Two battery packs, 6.9 kg together, lie one on the other in a drone's tray, and something soft must sit between them and the tray's upright back. The stack is 106 mm wide and 133.5 high. The back is 76 wide, has two windows of 48 by 44 on its centre line, 22 apart, and stands 5 from the packs; a stop at the other end leaves them 3 of play. Pack lengths vary a little, and crews change packs daily. The packs press aft with up to 1 g. One per aircraft, 100 a year.

The gap is 5 mm, so the pad is soft foam sheet 5 thick. It fills the gap at nominal length and gives way when a pack is longer.

It measures 70 by 110. That stays 3 mm inside the back on each side and reaches well over both packs, so each is cushioned. The back's windows take away some support: 7,700 less 4,200 leaves about 3,500 mm² that really bears. At 1 g the packs press with 68 N, or about 20 kPa, and the foam's grade should be chosen for that.

The outline is a plain rectangle, cut by laser from sheet without a tool. Corners of 5 mm radius are less likely to peel than square ones. Double-sided tape holds it, so a worn pad is quickly replaced.

The model, in build123d:

```python
"""Back pad. It takes up the packs' tolerance, and cushions them against the tray's back."""

from build123d import *

PACK_PAD = (70, 110, 5)
CUT = Mode.SUBTRACT


def plate(w, h, t, radius, holes=(), windows=()):
    """A flat piece about its middle, with holes (d, x, y) and rounded windows (w, h, radius, x, y)."""
    with BuildPart() as piece:
        with BuildSketch():
            RectangleRounded(w, h, radius)
            for d, x, y in holes:
                with Locations((x, y)):
                    Circle(d / 2, mode=CUT)
            for a, b, r, x, y in windows:
                with Locations((x, y)):
                    RectangleRounded(a, b, r, mode=CUT)
        extrude(amount=t)
    return piece.part


result = plate(*PACK_PAD, 5)
```
